A welding transformer needs its iron core. This is the larger of two pieces; a straight bar of the same height closes its open side after the coils are on.
- Primary: 64 turns on 380 V, 50 Hz. Keep the flux density near 1.4 T.
- The windings sit round a middle limb and are slid on from the open side. They fill 130 mm along the limb and reach 72 mm out from it on each side.
- Frames above and below press the core together. Their tie rods, 12 mm thick, stand in two rows 426 mm apart, outside the core.
- Weld time is up to half of each minute, in a ventilated cabinet.
- 60 a year.

An E shape lets finished coils slide onto the middle limb, and the bar then closes the magnetic path. The outer legs and the back each carry half the flux, so they need half the limb's width.

That ties the overall width to the limb. With windows 75 mm wide, 3 mm more than the windings, the core is twice the limb plus 150 mm, and the rods leave 414 mm. A 120 mm limb makes 390 mm. Stacked 160 mm high, its section is 0.0192 m2, of which about 96% is iron and the rest coating and bond. That gives 380 / (4.44 x 50 x 64 x 0.0184) = 1.45 T, still near 1.4 T.

The windows are 130 mm long, and legs and back are 60 mm wide. I use M400-50A, in thin sheets to hold down eddy currents. At 60 a year a stamping die isn't worth making, so the sheets are laser-cut, stacked and bonded. With the rods outside, no holes cut into the flux path.

The model, in CadQuery:

```python
"""Core."""

import cadquery as cq

SIDES = (-1, 1)
LIMB, YOKE, STACK, WINDOW = 120, 60, 160, (130, 75)
CORE_HALF = LIMB / 2 + WINDOW[1] + YOKE

windows = (
    cq.Workplane("XY")
    .pushPoints([(0, side * (LIMB + WINDOW[1]) / 2) for side in SIDES])
    .box(WINDOW[0], WINDOW[1], STACK)
)

result = (
    cq.Workplane("XY")
    .box(WINDOW[0] + YOKE, 2 * CORE_HALF, STACK)
    .translate((-YOKE / 2, 0, 0))
    .cut(windows)
)
```
